- A side wall panel of a kiosk substation, beside the low-voltage switchboard.
- Positions run along the wall from the kiosk's end face, depths inward from the wall's outer face, heights from the ground.
- At 350 it meets the corner panel, whose edge is 32 deep.
- At 1445 it meets a doorway's frame. A door post, 50 wide, stands right behind the wall from 1395 to 1445 and is 32 deep at its back.
- The skid's top is at 100 and the eave at 2420. A top rail, 50 x 50, runs just inside the outer face from 2370 up.
- The switchboard's side stands 35 deep, from 700 to 1390.
- A louvred door leaf of about 45 kg, 800 wide, hangs on two hinges at the doorway's edge, at heights 370 and 2105. Fully open, its handle stops against the wall near 770, at height 1270.
- Outdoors, within the public's reach. 40 a year.

Forty panels a year don't pay for a press tool, so this is 2 mm DC01 sheet, laser-cut, bent and painted after welding.

The two upright edges differ because their neighbours do. At the corner panel there is a return of 32 mm with a lip of 20. It lies flat against the neighbour's edge, and the pair stiffens the wall like a post. At the doorway the sheet ends plain, since a return there would stand where the door post has to go. The post does the stiffening instead.

At the top, the return and its bend are cut away above 2370, so the top rail can run through. The face itself goes on to 2420 and covers the rail from outside.

The door's weight pulls at the upper hinge with 45 x 9.81 x 400 / 1735 = 102 N, which the sheet passes to the post close behind it.

The part in build123d (millimetres):

```python
"""Left LV wall. x = 0 lies 1447 from the kiosk's end face, and x runs back toward that face: the doorway's plain edge is at x = 2, the corner panel's return at x = 1097. y is the depth from the outer face, z the height from the ground."""

from itertools import pairwise
from build123d import *

CUT = Mode.SUBTRACT
EAVE = 2420
SHEET = 2
BEND = {1.2: 1.5, 2: 2.5, 3: 4, 4: 5}  # inside radius by thickness
FOLD = SHEET + BEND[SHEET]
SKID_H = 100
WALL_D = 32
WALL_LIP = 20  # on each return
CORNER = 350  # the corner panels' leg along the side
BAY_Y = 2250  # middle of the side doorways and of the transformer
BEAM = 50
BEAM_Z = EAVE - BEAM
SIDE_HINGE = 800
GAP = 3


def block(xs, ys, zs, mode=Mode.ADD):
    """A box between the given faces."""
    with Locations(tuple(sum(span) / 2 for span in (xs, ys, zs))):
        Box(*(abs(b - a) for a, b in (xs, ys, zs)), mode=mode)


def strip(plane, points, t=SHEET, r=None):
    """The section of bent sheet: points run along one face, the metal lies to their left, r is the inside radius, or one for each bend."""
    radii = r if isinstance(r, list) else [r or BEND[t]] * len(points)
    near = [Vector(*p) for p in points]
    ways = [(b - a).normalized() for a, b in pairwise(near)]
    lefts = [Vector(-way.Y, way.X) for way in ways]
    far = [p + (a + b) * (t / (1 + a.dot(b))) for p, a, b in zip(near, lefts[:1] + lefts, lefts + lefts[-1:])]
    with BuildSketch(plane) as sketch:
        Polygon(*[(p.X, p.Y) for p in near + far[::-1]], align=None)
        for k, (a, b) in enumerate(pairwise(ways), 1):
            inner, outer = (far[k], near[k]) if a.cross(b).Z > 0 else (near[k], far[k])
            fillet(sketch.vertices().sort_by_distance(inner)[0], radii[k - 1])
            fillet(sketch.vertices().sort_by_distance(outer)[0], radii[k - 1] + t)
    return sketch.sketch


w = BAY_Y - SIDE_HINGE - GAP - CORNER
doorway = True

with BuildPart() as part:
    start = [(SHEET, 0)] if doorway else [(WALL_LIP, WALL_D), (0, WALL_D), (0, 0)]
    extrude(strip(Plane.XY.offset(SKID_H), [*start, (w, 0), (w, WALL_D), (w - WALL_LIP, WALL_D)]), EAVE - SKID_H)
    block((0, w), (FOLD, WALL_D), (BEAM_Z, EAVE), CUT)
    for xs in [(0, FOLD), (w - FOLD, w)][doorway:]:
        block(xs, (0, WALL_D), (BEAM_Z, EAVE), CUT)

result = part.part
```
